The last gear of a side-brush drive also has to carry the brush, which hangs below the gearbox. Heights are from the upper face of the gearbox's cover, up positive.

- The driving pinion is acetal: 12 teeth, module 0.5, 20°, shifted outward by 0.35 module, 12.92 mm away, from 0.3 to 4.6 up. Reduction is 3.33 : 1.
- Another gear sweeps over this one at 4.6 up.
- The cover, of acetal, has a plain bearing of 6.12 bore, from 0 to -7.3.
- The chamber has a radius of 11.2.
- The soft brush is taken off by its owner. It has a hexagon socket of 4.85 across flats, 4.7 deep, and a hole for a 2.2 mm screw from below.
- 160 rpm; 0.12 N m when jammed. Hair and dust come from below.
- Quantity: 100,000 yearly.

Gear, spindle and brush seat are one nylon moulding, so a jam has no joint to slip. Nylon suits both partners, since pinion and bearing are acetal.

The gear has 40 teeth and is 3.1 mm wide. A jam puts 0.12 N m / 10 mm = 12 N on it, about 26 MPa at the root with a form factor of 0.3. Its top lies 3.7 mm above the cover, 0.9 mm under the gear that sweeps over it. A 9 mm shoulder stands 0.5 mm below the teeth, so only this small ring can rub on the cover.

The spindle is 6.0 mm thick and 0.4 mm longer than the bearing, so the screwed-on brush does not clamp it. Below it a hexagon of 4.8 across flats tapers by 1° a side, which frees both the mould and the brush. The screw forms its thread in a cored hole along the axis.

The model, in FreeCAD:

```python
"""Brush gear. Output gear and spindle in one. z points down; the upper face of the gearbox's cover is at z = 14.6"""

from math import acos, cos, degrees, pi, radians, sin, tan

import FreeCAD as App
import Part
from FreeCAD import Vector

DRAFT, STEEP = 0.6, 1.0  # degrees a side, on the screw's hole and on the hexagon
SMALL_PILOT = 1.75
FINE = 0.5
SHIFT = 0.35
BRUSH_GEAR_T = 40
W_OUTPUT = 10.9
Z_SIDE = 34.9
W_SIDE_RIM = 14.6
SPINDLE_D = 6.0
SIDE_BEARING_L = 7.3


def polar(r, angle, z):
    return Vector(r * cos(radians(angle)), r * sin(radians(angle)), z)


def disc(r, z0, z1):
    return Part.makeCylinder(r, z1 - z0, Vector(0, 0, z0))


def hexagon(across_flats, z):
    r = across_flats / 2 / cos(radians(30))
    return Part.makePolygon([polar(r, 60 * k, z) for k in range(6)] + [polar(r, 0, z)])


def gear(module, teeth, z0, z1):
    """Involute teeth, with a gap on the x axis."""
    shift, phase = -SHIFT, 180 / teeth
    pitch, pressure = module * teeth / 2, radians(20)
    base, root, tip = pitch * cos(pressure), pitch - module * (1.25 - shift), pitch + module * (1 + shift)

    def half(r):
        roll = acos(base / max(r, base))
        return degrees((pi / 2 + 2 * shift * tan(pressure) - 0.1) / teeth + tan(pressure) - pressure - tan(roll) + roll)

    flank = (base, base + 0.4 * (tip - base), tip)
    edges = []
    for k in range(teeth):
        middle = phase + k * 360 / teeth
        rise = [polar(r, middle - half(r), z0) for r in flank]
        fall = [polar(r, middle + half(r), z0) for r in reversed(flank)]
        foot = polar(root, middle - half(root), z0)
        end = polar(root, middle + half(root), z0)
        following = polar(root, middle + 360 / teeth - half(root), z0)
        edges += [
            Part.LineSegment(foot, rise[0]).toShape(),
            Part.Arc(*rise).toShape(),
            Part.LineSegment(rise[-1], fall[0]).toShape(),
            Part.Arc(*fall).toShape(),
            Part.LineSegment(fall[-1], end).toShape(),
            Part.LineSegment(end, following).toShape(),
        ]
    return Part.Face(Part.Wire(edges)).extrude(Vector(0, 0, z1 - z0))


W_BRUSH_SEAT, BRUSH_AF = Z_SIDE - 8, 4.8

shoulder = W_SIDE_RIM + SIDE_BEARING_L + 0.3
seat_af = BRUSH_AF - 2 * (W_BRUSH_SEAT - shoulder) * tan(radians(STEEP))

part = gear(FINE, BRUSH_GEAR_T, W_OUTPUT, W_SIDE_RIM - 0.6)
part = part.fuse([
    disc(4.5, W_OUTPUT, W_SIDE_RIM - 0.1),
    disc(SPINDLE_D / 2, W_SIDE_RIM - 0.1, shoulder),
    Part.makeLoft([hexagon(BRUSH_AF, shoulder), hexagon(seat_af, W_BRUSH_SEAT)], True, True),
]).removeSplitter()
part = part.cut(disc(7.8, W_OUTPUT, W_OUTPUT + 1.2))

# Cored hole for a thread-forming screw.
depth = W_BRUSH_SEAT - W_OUTPUT
mouth_r = SMALL_PILOT / 2 + 0.05
pilot = Part.makeCone(mouth_r - depth * tan(radians(DRAFT)), mouth_r, depth, Vector(0, 0, W_OUTPUT))

result = part.cut(pilot).removeSplitter()
Part.show(result)
```
